- Purpose: a servo inside a bait boat's dry hull must draw a latch slide in the wet tunnel below. This part links them through the roof and turns in its seal.
- Servo: output on the vertical axis, 25-tooth spline of 5.9 mm, 3.8 long, its end 6.4 above the roof's underside. An M3 screw enters from below.
- Roof: a 10.3 mm hole with a gland 13.2 across and 2.5 deep in its underside, for an O-ring 10 × 2. Nothing else retains the ring.
- Slide: its window is 6.6 wide, centred 7.6 mm to the side of the axis, and lies 6.8 to 11.8 below the roof. It must be drawn at least 6 mm by a swing of 50°, against 11 N.
- Servo torque: 0.33 N m rated.
- No water may pass, also not along the screw; a 7 mm nylon washer is available.
- Quantity: two per boat, 12,000 a year.

The window's offset sets the radius. On 8 mm, a swing of 25° each way moves the pin 2 × 8 × sin 25° = 6.8 mm and lets it stray only 0.4 mm sideways, so it stays inside the window. The slide takes 11 N × 8 mm = 0.09 N m. The greased O-ring drags with roughly 0.2 N on each of the 31 mm round the hub: 6 N × 5 mm = 0.03 N m. Together that is 0.12 N m, a little over a third of the servo's rating. After a long rest the ring may stick at three times its drag; the 0.18 N m that this makes is still within the rating.

The hub is 10 mm across where the O-ring runs, which leaves 1.6 mm for a 2 mm cord: 20% squeeze. Below it a 16 mm disc covers the gland and keeps the ring in. The disc sits 0.3 mm under the roof, so it does not rub.

The pin is 4.9 mm thick at its end. Eleven newtons on a lever of about 6 mm bend it at 66 / 11.5 = 6 MPa.

Acetal slides in the window without grease. In the rubber it needs some: ring and hub get a film of silicone grease as they are fitted, or the ring drags and wears. The spline is moulded in, with 0.03 mm of play. A recess from below takes the screw's head on its nylon washer, which seals that path.

CAD program (build123d, mm):

```python
"""Crank. About the servo's axis, with its pin toward +x. Its disc keeps the O-ring in the gland. The roof's underside lies on z = 138."""

import math
from build123d import *

RIB_DRAFT = math.tan(math.radians(0.6))
SEAL_WASHER_D = 7
ROOF_Z = 138
BOX_Z = 124
BOX_FLOOR = 2.2
LATCH_Z = BOX_Z + BOX_FLOOR
CRANK_R = 8
CRANK_PIN = 5
CRANK_D = 10
CRANK_HUB = 16
CRANK_T = 2.5
CRANK_SEAT = 140.5
SERVO_Z = 159.8
SERVO_UP = 10
SERVO_COLLAR = 1.6
SPLINE_D, SPLINE_ROOT, SPLINE_TEETH, SPLINE_H = 5.9, 5.4, 25, 3.8  # 25-tooth servo spline
GLAND_DEPTH = 2.5


def rod(start, end, d):
    way = Vector(end) - Vector(start)
    return Solid.make_cylinder(d / 2, way.length, Plane(start, z_dir=way))


def post(x, y, root, end, d, draft=RIB_DRAFT):
    """A boss or core pin: d across at its free end."""
    return Solid.make_cone(d / 2 + draft * abs(end - root), d / 2, abs(end - root), Plane((x, y, root), z_dir=(0, 0, end - root)))


def turned(*profile):
    """A round piece about z from its (radius, z) outline."""
    return Solid.revolve(Face(Wire.make_polygon([(r, 0, z) for r, z in profile])), 360, Axis.Z)


def spline(play=0):
    return [(((SPLINE_D, SPLINE_ROOT)[k % 2] / 2 + play) * math.cos(a := math.pi * k / SPLINE_TEETH), ((SPLINE_D, SPLINE_ROOT)[k % 2] / 2 + play) * math.sin(a)) for k in range(2 * SPLINE_TEETH)]


SPLINE_END = SERVO_Z - SERVO_UP - SERVO_COLLAR - SPLINE_H
CRANK_Z = ROOF_Z - 0.3

low, top, r = CRANK_Z - CRANK_T, SPLINE_END + SPLINE_H - 0.3, CRANK_D / 2
with BuildPart() as crank:
    with BuildSketch(Plane.XY.offset(low)):
        Circle(CRANK_HUB / 2)
        with Locations((CRANK_R, 0)):
            Circle(CRANK_PIN / 2 + 1)
    extrude(amount=CRANK_T)
    add(turned((0, low), (r, low), (r, ROOF_Z + GLAND_DEPTH - 0.2), (r - 0.15, top - 0.6), (r - 0.6, top), (0, top)))
    add(post(CRANK_R, 0, low + 1, LATCH_Z + 1.2, CRANK_PIN - 0.1))
    add([post(0, 0, low - 1, CRANK_SEAT, SEAL_WASHER_D + 0.3), rod((0, 0, low), (0, 0, top), 3.2)], mode=Mode.SUBTRACT)
    with BuildSketch(Plane.XY.offset(SPLINE_END)):
        Polygon(*spline(0.03), align=None)
    extrude(amount=SPLINE_H, mode=Mode.SUBTRACT)

result = crank.part
```
